Everything optical in the scanner hangs on this piece, and the two cameras must never shift against each other. Origin mid-scanner, which looks along -y; z up.

- Cameras (0.22 kg with lens): undersides at z = -20, lens fronts at (±154, -68), turned in 17°. Each has M4 threads 40 and 62 mm behind the lens front and 3 mm pin holes 51 mm behind it, 12 mm either side.
- Projector: underside z = -18, M4 at (±20, -38) and (±20, 10); keep its heat out.
- Two boards on M3 posts, 70 × 86 mm apart, centred on (±91, 18).
- Robot adapter: Ø110 face at z = -38, centre (0, -18), spigot Ø30 × 3, 5 mm dowel at x = -42, four M5 on Ø94 at 65°, 130°, 290°, 355°.
- Rear covers: M3 from behind at x = ±40 and ±110, z = -26; their bosses end at y = 78.
- Skin: four M3 posts from below at (±90, -32), (±25, 60).

The arm carries 5 kg in all, so save weight. 100 a year.

One plate for both cameras leaves no joint between them that could creep. It is milled from 6061, 12 mm thick, with a round boss 6 mm high underneath for the adapter.

A camera's 2.1 N, about 100 mm out on the 30 mm wide front bar alone, bends it some 0.002 mm, so there is metal to spare. Two windows of 56 × 68 mm under the boards take out 0.25 kg.

Screws only clamp; pins locate. Each camera gets two 3 mm pins in reamed holes, which hold its 17°. These holes and the adapter's bore are made in one set-up. The dowel at the adapter enters a slot 5.04 mm wide, so it sets the angle and leaves centring to the spigot.

Camera and projector screws come from below, with their heads sunk in wells, 8 mm wide for the cameras and 10 mm for the projector. The projector stands on 2 mm insulating washers, but these alone don't keep its heat out: four steel screws with their heads on bare metal bridge them and pass about 0.26 W/K, nine times what the washers do, or 5 W if the projector is 20 K warmer. So a phenolic washer, 9 mm across and 1 mm thick, goes under each head too, which cuts the screws' share to a tenth. The wider wells take it, and leave 3 mm of plate instead of 4, so that an M4 × 12 still reaches 6 mm into the projector. With the washers and the air in the 2 mm gap, about 3 W still comes through at 20 K. A spare M3 thread at (48, -52) takes a thermistor, since 10 K still lengthens the 308 mm between lenses by 0.07 mm.

The part in CadQuery (millimetres):

```python
"""Optical beam. It carries cameras, projector and boards, and stands on the adapter by a round boss."""

import math
import cadquery as cq

PITCH = {2.5: 0.45, 3: 0.5, 4: 0.7, 5: 0.8, 6: 1, 8: 1.25, 10: 1.5}
CLEARANCE = {3: 3.4, 4: 4.5, 5: 5.5, 6: 6.6, 8: 9}
LEAD_IN = 0.5
SLIP = 0.04  # play of the adapter's dowel, added to its slot's width
PIN_SLOT = 2
SCANNER_H = 80
SCANNER_Y = 18  # its middle, from the tool axis
ADAPTER_D = 110
ADAPTER_PCD = 94
ADAPTER_ANGLES = (65, 130, 290, 355)  # they fit one way only, and a straight driver passes the wrist to each
BEAM_PILOT = (30, 3)
BEAM_PIN = 5
BEAM_PIN_HOLE = 7.5
BEAM_PIN_X = -42
SLEEVE_SCREWS = [(side * x, y) for x, y in ((90, -32), (25, 60)) for side in (-1, 1)]
SLEEVE_T = 2
COVER_THREAD = 8
COVER_SCREWS_X = (40, 110)
CAMERA_X = 154
CAMERA_Y = -68
TOE_IN = 17
CAMERA_W = 40
CAMERA_SCREWS = (40, 62)
CAMERA_PIN, CAMERA_PINS = 3, [(-12, 51), (12, 51)]  # they hold the toe-in
PROJECTOR_SCREWS = (20, (-38, 10))
INSULATOR, BEAM_SENSOR = (9, 4.3, 2), (48, -52)  # washers under the projector, and the thermistor's place
HEAD_INSULATOR, PROJECTOR_WELL_D = (9, 4.3, 1), 10  # washers under the heads of the projector's screws, and the wells that take them
BEAM_TOP, BEAM_T, BEAM_CORNER = -CAMERA_W / 2, 12, 8
BEAM_OUTLINE = [(66, -74), (66, -46), (196, -46), (196, 4), (138, 4), (138, 78)]  # right half
BEAM_WINDOW = (91, 18, 56, 68)  # x, y, length, width
BAY_X = 91
BAY_Y = 18
BAY_HOLES = (70, 86)


def polar(radius, angle):
    return radius * math.cos(math.radians(angle)), radius * math.sin(math.radians(angle))


def tap_drill_depth(m, depth):
    return depth + 3 * PITCH[m]


def both_sides(half):
    """A plan that is symmetric about x = 0, from its right half."""
    return [*half, *[(-x, y) for x, y in half[::-1]]]


ADAPTER_SCREWS = [(x, y - SCANNER_Y) for x, y in (polar(ADAPTER_PCD / 2, angle) for angle in ADAPTER_ANGLES)]


def camera_point(side, x, y):
    """A point in plan, from the front of a lens, with y running back along its axis."""
    place = cq.Location((side * CAMERA_X, CAMERA_Y, 0), (0, 0, 1), -side * TOE_IN)
    return (place * cq.Location((x, y, 0))).toTuple()[0][:2]


BEAM_BACK = BEAM_OUTLINE[-1][1]
BEAM_MID = BEAM_TOP - BEAM_T / 2
CAMERA_SCREW_XY = [camera_point(side, 0, y) for side in (-1, 1) for y in CAMERA_SCREWS]
CAMERA_PIN_XY = [camera_point(side, x, y) for x, y in CAMERA_PINS for side in (-1, 1)]
PROJECTOR_SCREW_XY = [(side * PROJECTOR_SCREWS[0], y) for side in (-1, 1) for y in PROJECTOR_SCREWS[1]]
BAY_HOLE_XY = [(sx * BAY_HOLES[0] / 2, sy * BAY_HOLES[1] / 2) for sx in (-1, 1) for sy in (-1, 1)]
BAY_POST_XY = [(side * BAY_X + x, BAY_Y + y) for side in (-1, 1) for x, y in BAY_HOLE_XY]
BEAM_FOOT = SLEEVE_T - SCANNER_H / 2
BEAM_PIN_XY = (BEAM_PIN_X, -SCANNER_Y)
PROJECTOR_Z = BEAM_TOP + INSULATOR[2]
CAMERA_SEAT = BEAM_TOP - 6
PROJECTOR_SEAT = PROJECTOR_Z - 6 + HEAD_INSULATOR[2]  # deeper by the washer, so that the screws keep their thread
BEAM_THREAD_XY = [*BAY_POST_XY, *SLEEVE_SCREWS, BEAM_SENSOR]
COVER_THREADS = [(side * x, 0) for x in COVER_SCREWS_X for side in (-1, 1)]

# plate and boss
part = (
    cq.Workplane("XY", origin=(0, 0, BEAM_TOP))
    .polyline(both_sides(BEAM_OUTLINE))
    .close()
    .pushPoints([(side * BEAM_WINDOW[0], BEAM_WINDOW[1]) for side in (-1, 1)])
    .rect(*BEAM_WINDOW[2:])
    .extrude(-BEAM_T)
    .edges("|Z")
    .fillet(BEAM_CORNER)
    .copyWorkplane(cq.Workplane("XY", origin=(0, -SCANNER_Y, BEAM_FOOT)))
    .circle(ADAPTER_D / 2)
    .extrude(BEAM_TOP - BEAM_T - BEAM_FOOT)
)

# holes from the top
part = (
    part.copyWorkplane(cq.Workplane("XY", origin=(0, 0, BEAM_TOP)))
    .pushPoints(CAMERA_SCREW_XY + PROJECTOR_SCREW_XY)
    .circle(CLEARANCE[4] / 2)
    .cutBlind(BEAM_FOOT - BEAM_TOP)
    .pushPoints(ADAPTER_SCREWS)
    .circle(5 / 2)
    .cutBlind(BEAM_FOOT - BEAM_TOP)
    .pushPoints(BEAM_THREAD_XY)
    .circle(3 / 2)
    .cutBlind(-BEAM_T)
    .pushPoints(CAMERA_PIN_XY)
    .circle(CAMERA_PIN / 2)
    .cutBlind(-BEAM_T)
)

# a slot along x: its flanks clock a dowel, its length takes up the scatter of the dowel's distance
part = (
    part.copyWorkplane(cq.Workplane("XY", origin=(*BEAM_PIN_XY, BEAM_FOOT)))
    .slot2D(PIN_SLOT + BEAM_PIN + SLIP, BEAM_PIN + SLIP)
    .cutBlind(BEAM_PIN_HOLE)
)

# wells for the screws' heads, open below
for places, diameter, seat in (
    (CAMERA_SCREW_XY, 8, CAMERA_SEAT),
    (PROJECTOR_SCREW_XY, PROJECTOR_WELL_D, PROJECTOR_SEAT),
):
    part = (
        part.copyWorkplane(cq.Workplane("XY", origin=(0, 0, seat)))
        .pushPoints(places)
        .circle(diameter / 2)
        .cutBlind(BEAM_FOOT - BEAM_TOP)
    )

# pilot bore with its lead-in
pilot_r, pilot_depth = BEAM_PILOT[0] / 2, BEAM_PILOT[1] + 0.5
pilot = (
    cq.Workplane("XZ", origin=(0, -SCANNER_Y, BEAM_FOOT))
    .polyline([(0, 0), (pilot_r + LEAD_IN, 0), (pilot_r, LEAD_IN), (pilot_r, pilot_depth), (0, pilot_depth)])
    .close()
    .revolve(360, (0, 0, 0), (0, 1, 0))
)
part = part.cut(pilot)

# blind threads for the cover, with the tap drill's run-out
part = (
    part.copyWorkplane(cq.Workplane("XZ", origin=(0, BEAM_BACK, BEAM_MID)))
    .pushPoints(COVER_THREADS)
    .circle(3 / 2)
    .cutBlind(COVER_THREAD)
    .pushPoints(COVER_THREADS)
    .circle(round(3 - PITCH[3], 1) / 2)
    .cutBlind(tap_drill_depth(3, COVER_THREAD))
)

result = part
```
